- Last gear before the boom of a toy robot arm; it turns the shoulder axle.
- Datum: the gear's middle plane and axis.
- Drive: an acetal pinion with 20 teeth, module 1, 20 degrees, 8 mm wide, at 40 mm centres. The ratio must be 3:1.
- Axle: 5.9 mm cross with 2.2 mm ribs; the hub is pushed on by hand.
- Room: a frame lies 5.1 mm behind the middle plane, and a wheel passes 5.5 mm in front.
- Torque: 0.2 N m when lifting, 0.79 N m when the drive slips.
- Speed about 8 degrees a second, back and forth, dry.
- Should take pegs in other builds: 7.6 mm mouths, 6.2 mm ring.
- The front is seen in the product photo.
- 20,000 a year.

A ratio of 3:1 at 40 mm centres means 60 teeth, 62 mm outside. I choose nylon 6 because it wears well against an acetal pinion without grease.

The teeth are 8 mm wide but run out over a bevel on the front, which leaves 5.5 mm at the pitch circle. At slip the useful force is 0.79/0.030 = 26 N; with the losses of the mesh the teeth carry about 31 N, and 31/(5.5 x 0.42) gives 13 MPa at the tooth root, low for nylon.

The hub is 9.8 mm long and fills the gap between frame and wheel with 0.2 and 0.6 mm to spare. Two pads in its cross bore grip the axle. Behind the domed front the gear is hollow, with a 1.6 mm web and eight ribs, so it cools evenly and stays round. For the same reason the hub is a plain tube of 9.7 mm: its thickest place, between the arms of the bore, is about 2.7 mm, much like the rim. Four pockets 3 mm deep would need a hub of 11.6 mm to hold them. Behind them it would be about 3.5 mm thick, over twice the web; it would cool last and could sink round the bore.

Five peg holes lie on a 20 mm radius, and each takes a peg from the front and from the back. None has ridges round its mouth: standing 0.6 mm proud, they would leave 6.4 mm clear where a peg needs 7.6 mm. The gear is injection moulded, parted at the back of the teeth and fed at the hub.

The part in build123d (millimetres):

```python
"""Shoulder gear."""

import math
from functools import cache
from build123d import *

PITCH = 10  # the bricks that the gear is pegged to are rows of cells, this far apart
THICK = 9.8
HALF, EDGE = THICK / 2, PITCH / 2  # from the middle of a cell to its face, and to where the next cell begins
MOUTH, RING, RING_LENGTH, RING_WAIST = 7.6, 6.2, 2, 0.5  # a hole has two mouths and a narrow ring between them, drafted to its waist
SEAT = (PITCH - RING_LENGTH) / 2  # how far a peg enters a cell
LEAD_IN = 0.3
FLARE = 0.05
MOUTH_LEAD, THROAT, RAMP, GROOVE = 2.2, 2.8, 0.3, 7.72  # behind its throat a mouth has a groove of 1.6%, from which the core pin strips
TUBE = 9.7  # outside of the wall round a hole
PRESS = 0.09
AXLE, AXLE_RIB, AXLE_ROOT = 5.9, 2.2, 1
HUB_PLAY, GRIP_WIDE, GRIP_LAND, GRIP_RAMP = 0.05, 1.5, 1, 0.6  # a cross hole slides on its axle and grips it by two pads, so that a hand pushes it on
WALL, RIB = 1.6, 1.2
BLEND = WALL / 2
MODULE, PRESSURE_ANGLE, BACKLASH, FACE = 1, 20, 0.2, 8
SHOULDER_TEETH = 60
TOOTH_BEVEL, GEAR_RIM, WEB_TOP, GEAR_RIBS = 3.5, 6, 2.4, 8
GEAR_HOLES = 20
FIFTH_HOLE_ANGLE = 270
EYE = 2.4


def spun(points, blends=()):
    """A solid of revolution about z, from its (radius, z) outline; the corners listed as blends are rounded."""
    with BuildPart() as solid:
        with BuildSketch(Plane.XZ) as section:
            Polygon(*points, align=None)
            for r, z in blends:
                fillet(section.vertices().sort_by_distance((r, z, 0))[0], BLEND)
        revolve(axis=Axis.Z)
    return solid.part


def throat(depth, lead=2 * LEAD_IN, flare=0.14):
    """Outline of a plain peg hole that opens toward +z on the face of a cell whose middle is the origin."""
    return [(0, EDGE), (MOUTH / 2 + flare, EDGE), (MOUTH / 2, EDGE - lead), (MOUTH / 2, EDGE - depth)]


def mouth(land=True):
    """The same with the groove into which the beads of a peg snap; without a land it is drafted right down to its throat."""
    entry = throat(THROAT, MOUTH_LEAD, FLARE) if land else throat(THROAT, THROAT, 2 * FLARE)[:-1]
    return entry + [(GROOVE / 2, EDGE - THROAT - RAMP), (MOUTH / 2, EDGE - THROAT - 2.5 * RAMP), (MOUTH / 2 - 0.01, EDGE - SEAT)]


@cache
def lattice_hole(grooved=True):
    half = (mouth() if grooved else throat(SEAT, THROAT, FLARE)) + [(RING / 2 + 0.02, RING_LENGTH / 2)]
    return spun(half + [(RING / 2, RING_WAIST)] + [(r, -z) for r, z in reversed(half)])


def cross(grow=0.0):
    """Section of a cross axle."""
    with BuildSketch() as section:
        Rectangle(PITCH, AXLE_RIB + grow)
        Rectangle(AXLE_RIB + grow, PITCH)
        fillet(section.vertices().sort_by_distance((0, 0, 0))[:4], AXLE_ROOT - grow / 2)
        Circle((AXLE + grow) / 2, mode=Mode.INTERSECT)
    return section.sketch


def grip_pads(low, high):
    """Two pads in the ends of opposite arms of a cross hole. They press on the axle from low to high, and have a ramp at each end."""
    crest, foot = (AXLE - PRESS) / 2, AXLE / 2 + HUB_PLAY
    with BuildPart() as pads:
        add(spun([(foot, low - GRIP_RAMP), (foot, high + GRIP_RAMP), (crest, high), (crest, low)]))
        with BuildSketch(Plane.XY.offset(low - GRIP_RAMP)):
            Rectangle(PITCH, GRIP_WIDE)
        extrude(amount=PITCH, mode=Mode.INTERSECT)
    return pads.part


@cache
def axle_hole(length):
    """A cross hole that grips an axle in its middle, about z = 0, with a lead-in at each end."""
    with BuildPart() as hole:
        extrude(cross(HUB_PLAY), amount=length / 2, both=True)
        add(grip_pads(-GRIP_LAND / 2, GRIP_LAND / 2), mode=Mode.SUBTRACT)
        for side in (-1, 1):
            add(spun([(0, side * length / 2), (AXLE / 2 + LEAD_IN, side * length / 2), (AXLE / 2 - 0.2, side * (length / 2 - 0.5)), (0, side * (length / 2 - 0.5))]))
    return hole.part


def tooth_outline(teeth, deep):
    """Involute teeth, one of them on +x; below the root circle the gaps run straight on to the radius deep."""
    pitch = MODULE * teeth / 2
    base = pitch * math.cos(math.radians(PRESSURE_ANGLE))
    involute = lambda r: math.sqrt(max(r / base, 1) ** 2 - 1) - math.acos(min(base / r, 1))
    half = lambda r: (math.pi * MODULE - BACKLASH) / (4 * pitch) + involute(pitch) - involute(r)
    low, high = max(base, pitch - MODULE), pitch + MODULE
    point = lambda r, a: (r * math.cos(a), r * math.sin(a))
    with BuildLine() as tooth:
        for side in (-1, 1):
            Line(point(deep, side * half(low)), point(low, side * half(low)))
            ThreePointArc(*[point(r, side * half(r)) for r in (low, pitch, high)])
        Line(point(high, -half(high)), point(high, half(high)))
        Line(point(deep, half(low)), point(deep, math.tau / teeth - half(low)))
    with BuildSketch() as outline:
        make_face([Rot(0, 0, k * 360 / teeth) * edge for k in range(teeth) for edge in tooth.edges()])
    return outline.sketch


def tube_on_web(outside=TUBE, top=HALF, bottom=-HALF, web=WEB_TOP - WALL):
    """A hub or eye that tapers away from the web."""
    return spun([(0, bottom), (outside / 2 - 0.1, bottom), (outside / 2, web), (outside / 2 - 0.1, top), (0, top)])


def spokes(count, radius, z, height):
    """Drafted ribs from the hub to the rim, standing that high on the web at z."""
    with BuildPart() as ribs:
        with BuildSketch(Plane.YZ) as section:
            Polygon((-RIB / 2, z), (RIB / 2, z), (RIB / 2 - 0.1, z + height), (-RIB / 2 + 0.1, z + height), align=None)
        rib = extrude(section.sketch, amount=radius, dir=(1, 0, 0), mode=Mode.PRIVATE)
        with PolarLocations(0, count):
            add(rib)
    return ribs.part


def gear_front(teeth, drop=0.0):
    """All that lies behind a gear's domed front, which falls from the hub to the rim."""
    hub, rim = TUBE / 2, MODULE * (teeth / 2 + 1) - GEAR_RIM
    centre = (HALF + WEB_TOP) / 2 - ((rim - 1.2) ** 2 - hub ** 2) / (2 * (HALF - WEB_TOP))
    with BuildPart() as dome:
        with BuildSketch(Plane.XZ):
            with Locations((0, centre - drop)):
                Circle(math.hypot(hub, HALF - centre))
            with Locations((0, HALF - drop)):
                Rectangle(rim + 1.3, 2 * PITCH, align=(Align.MIN, Align.MAX), mode=Mode.INTERSECT)
        revolve(axis=Axis.Z)
    return dome.part


def gear(teeth, holes=(), eyes=(), tube_top=HALF, hub=TUBE):
    """A spur gear whose teeth run on over a bevel on the domed front; the back is ribbed."""
    tip, root, face = MODULE * (teeth / 2 + 1), MODULE * (teeth / 2 - 1.25), FACE / 2
    rim, web = tip - GEAR_RIM, WEB_TOP - WALL
    with BuildPart() as ring:
        extrude(tooth_outline(teeth, rim + 1.5), amount=face, both=True)
        add(spun([(rim + 1.3, -face), (tip + 1, -face), (tip + 1, face - TOOTH_BEVEL - 1), (tip - TOOTH_BEVEL, face), (rim + 1.3, face)]), mode=Mode.INTERSECT)
    with BuildPart() as ribs:
        add(spokes(GEAR_RIBS, rim + 1.25, HALF, -FACE))
        add(gear_front(teeth, WALL / 2), mode=Mode.INTERSECT)
    with BuildPart() as wheel:
        add(gear_front(teeth))
        add(gear_front(teeth, WALL), mode=Mode.SUBTRACT)
        add(spun([(rim - 1, WEB_TOP - 1), (rim + 1, web), (rim + 1.15, -face), (root, -face), (root, face - TOOTH_BEVEL), (rim + 1.7, face), (rim, face), (rim - 1.4, WEB_TOP - 0.3)]))
        add(ribs.part)
        add(tube_on_web(hub, HALF - 1, web=HALF - WALL))
        if holes:
            with Locations(*holes):
                add(tube_on_web(top=tube_top, web=WEB_TOP))
                add(lattice_hole(), mode=Mode.SUBTRACT)
        if eyes:
            with Locations(*eyes):
                add(tube_on_web(2 * EYE, WEB_TOP + 0.1, -face, WEB_TOP))
                Cylinder(EYE / 2, PITCH, mode=Mode.SUBTRACT)
        add(axle_hole(THICK), mode=Mode.SUBTRACT)
        add(ring.part)
    return wheel.part


def round_about(radius, angles):
    return [(radius * math.cos(math.radians(a)), radius * math.sin(math.radians(a))) for a in angles]


SHOULDER_HOLES = round_about(GEAR_HOLES, [*range(45, 360, 90), FIFTH_HOLE_ANGLE])

result = gear(SHOULDER_TEETH, SHOULDER_HOLES)
```
